The upper slide of an imaging stage gets its power and signals through one round plug. The socket needs a home on top of the slide's motor block, and the block's open port there needs a lid.

Datum: top of the block, above its inner face, on the centre line; x toward the motor, z up (mm).

- Block top: x 0 to 35, 52 wide. Port 16 across at x 18; under it the motor's coupling turns, its top at z −13. M3 threads at x 5.5 and 19.5, y ±21.5.
- Socket: M12 x 1 thread, 6 long, flange 18. The plug is pulled by hand with up to 50 N.
- Seven thin leads come from the motor side and must reach the port.
- The slide's own cover, roof at z −9.5, ends 0.3 short of the block. Drips mustn't run into that joint.
- A moving carrier comes up to x −14 between z −8 and 4. Beside the slide it runs on past the block, its edge at y −31.

Needed: 100 a year.

The socket's thread is 6 mm long, so the lid is 6 mm thick and tapped M12 x 1 right over the port; the leads drop straight down from the socket and turn toward the motor above z −13, clear of the coupling. Their slack is drawn out to the motor side. It is milled from aluminium 6061, which holds that thread well against a tugged plug.

Toward the slide the lid runs on 12 mm past the block's face and turns down 8.5 mm as a solid lip. The lip covers the joint of the slide's cover, ends 1 mm above its roof and stays 2 mm short of the carrier. A gap of 0.3 mm to the block's face lets the lid seat on the top alone.

A groove in the underside, 5 wide and 3 deep, leads from the motor's edge to the port and takes the wires.

Four M3 screws with sunk heads hold it, with 2.5 mm of metal left under each. The lid is 56 wide, 2 mm past the block at either side and 3 mm clear of the carrier that passes beside it, and its upright corners are rounded by 3.

The part in OpenSCAD (millimetres):

```openscad
// Socket cover. It closes the upper motor block and carries the socket; its origin is on the block's top, over the inner face.

$fn = 96;

TRAVEL = 120;
SLIDE_W = 56;
TABLE_L = 44;
BLOCK_X = (TRAVEL + TABLE_L) / 2;
MOTOR_BLOCK_T = 35;
HOOD_GAP = 0.3;
OLDHAM_L = 18;
OLDHAM_X = BLOCK_X + 9;
PORT_X = OLDHAM_X + OLDHAM_L / 2 - BLOCK_X;
DUCT_D = 5;
SOCKET_D = 12;
LID_T = 6;
LID_OVER = 12;
LID_DROP = 8.5;
LID_R = 3;
LID_SCREWS = [for (x = [5.5, 19.5], y = [-21.5, 21.5]) [x, y]];
// M3 cap screws
CLEAR = 3.4;
SINK_D = 6;
SINK = 3.5;
eps = 0.01;

// A box between pairs of limits.
module span(x, y, z) {
    translate([x[0], y[0], z[0]])
        cube([x[1] - x[0], y[1] - y[0], z[1] - z[0]]);
}

// A flat-bottomed hole along -z, open at the top.
module bore(d, depth) {
    translate([0, 0, -depth])
        cylinder(d = d, h = depth + eps);
}

// A through hole along -z, counterbored for a cap screw.
module sunk() {
    bore(CLEAR, 50);
    bore(SINK_D, SINK);
}

module blank() {
    translate([0, 0, -LID_DROP])
        linear_extrude(LID_DROP + LID_T)
            offset(r = LID_R)
                translate([-LID_OVER + LID_R, -SLIDE_W / 2 + LID_R])
                    square([LID_OVER + MOTOR_BLOCK_T - 2 * LID_R, SLIDE_W - 2 * LID_R]);
}

module lid() {
    difference() {
        blank();
        span([-HOOD_GAP, MOTOR_BLOCK_T + eps], [-SLIDE_W / 2 - eps, SLIDE_W / 2 + eps], [-LID_DROP - eps, 0]);
        span([PORT_X, MOTOR_BLOCK_T + eps], [-DUCT_D / 2, DUCT_D / 2], [-eps, LID_T / 2]);  // for the leads
        translate([PORT_X, 0, LID_T])
            bore(SOCKET_D, LID_T + eps);
        for (p = LID_SCREWS)
            translate([p[0], p[1], LID_T])
                sunk();
    }
}

lid();
```
